- Root of a spray arm that swings aside when it hits an obstacle, and is brought back to square by a sprung cam.
- Datum: pivot axis, and the pin's shoulder at z = 0. The crossbar's top is at z = -2.
- Two ball bearings, 15 x 32 x 9, at z = 0 to 9 and 18 to 27, put in from below, with a spacer ring between their outer rings; the pin is 15 mm.
- Arm: 25 mm square stainless tube along x, from z = 2 to 27, joined on 32 mm from the axis.
- Above sits a plastic cam that can't turn, pressed down with 344 N at rest and about 570 N at full swing. It has two helical lobes, lead 40 mm a turn, 27 mm across; this part needs the counterpart, its root plane at z = 30.
- Swing: 70 degrees one way, 50 the other. Stops on the crossbar, up to z = 4, meet flat sides 19 mm from the axis.
- Wet with spray. 60 a year.

Bearing seat, cam and arm root have to be true to one another, so I mill all three from one block. It is 304, because the arm is welded to it. At 60 a year, tooling for a casting wouldn't pay, and the seats would need milling anyway.

The body is a 38 mm round with a straight-sided block out to x = 32. Its flat sides meet the swing stops. The underside is at z = -0.5, which leaves 1.5 mm above the crossbar.

The bearings press into a 31.98 mm bore and stop under a 3 mm web; a 28 mm relief keeps the web off the inner ring. The pin passes through a 17 mm hole.

On top stand two lobes with helical flanks, so that both cams bear on a face throughout the swing. At 70 degrees they have lifted the spring by 7.8 mm, short of the 9.4 mm at which the two cams' 9.7 mm crests would meet, so the flanks still push the arm back. Shallow grooves in the valleys let the other cam's crests sink in until the flanks meet.

The model, in CadQuery:

```python
"""Pivot hub. The root of an arm, with its cam at z = 0; the bearings go in from below."""

import cadquery as cq

BOOM = 25
BOOM_Z = 1396
PIVOT_COLLAR_T = 2
BEARING_D = 32
BEARING_W = 9
BEARING_GAP = 9
BEARING_SEAT = BEARING_D - 0.02  # N7
BEARING_Z = BOOM_Z + BOOM + PIVOT_COLLAR_T
BEARING_TOP = BEARING_Z + 2 * BEARING_W + BEARING_GAP
PIVOT_HUB_D, PIVOT_HUB_REACH, PIVOT_HUB_LOW, PIVOT_HUB_HOLE, RELIEF_D, RELIEF_H = 38, 32, BEARING_Z - 0.5, 17, 28, 0.5
CAM_Z, CAM_R, CAM_LEAD, CAM_CREST, VALLEY_W, VALLEY_DEPTH = BEARING_TOP + 3, 13.5, 40, 0.3, 2, 0.5
CAM_H = CAM_LEAD / 4


def turned(*points):
    """A round piece from half its section, as (radius, z)."""
    return cq.Workplane("XZ").polyline(points).close().revolve(360, (0, 0, 0), (0, 1, 0))


def cam_lobes(bore):
    """Both lobes of a face cam on z = 0, with the valleys along x. The flanks are helicoids, so that two such cams bear on a face throughout the swing."""
    flank = cq.Wire.makeHelix(CAM_LEAD, CAM_H, CAM_R)
    return (
        cq.Workplane("XZ")
        .moveTo(bore / 2 - 1, -CAM_H - 1)
        .rect(CAM_R - bore / 2 + 2, CAM_H + 1, centered=False)
        .sweep(flank, isFrenet=True)
        .mirror("YZ", union=True)
        .mirror("XZ", union=True)
        .cut(valley())
        .intersect(ring(2 * CAM_R, bore, CAM_H - CAM_CREST))
    )


def valley():
    """The relief that lets the other cam's crests sink in until the flanks bear."""
    return (
        cq.Workplane("XY")
        .workplane(offset=-VALLEY_DEPTH)
        .slot2D(2 * CAM_R + 2 * VALLEY_W, VALLEY_W)
        .extrude(CAM_H)
    )


def ring(outside, bore, high):
    return cq.Workplane("XY").circle(outside / 2).circle(bore / 2).extrude(high)


r, low, shoulder = PIVOT_HUB_D / 2, PIVOT_HUB_LOW - CAM_Z, BEARING_TOP - CAM_Z
seat = turned(
    (0, low),
    (BEARING_SEAT / 2 + 0.5, low),
    (BEARING_SEAT / 2, low + 0.5),
    (BEARING_SEAT / 2, shoulder),
    (RELIEF_D / 2, shoulder),
    (RELIEF_D / 2, shoulder + RELIEF_H),
    (0, shoulder + RELIEF_H),
)
hub = (
    cq.Workplane("XY")
    .moveTo(0, -r)
    .lineTo(PIVOT_HUB_REACH, -r)
    .lineTo(PIVOT_HUB_REACH, r)
    .lineTo(0, r)
    .threePointArc((-r, 0), (0, -r))
    .close()
    .extrude(low)
    .cut(seat)
    .faces(">Z")
    .workplane(origin=(0, 0, 0))
    .hole(PIVOT_HUB_HOLE)
    .cut(valley())
    .union(cam_lobes(PIVOT_HUB_HOLE))
)

result = hub
```
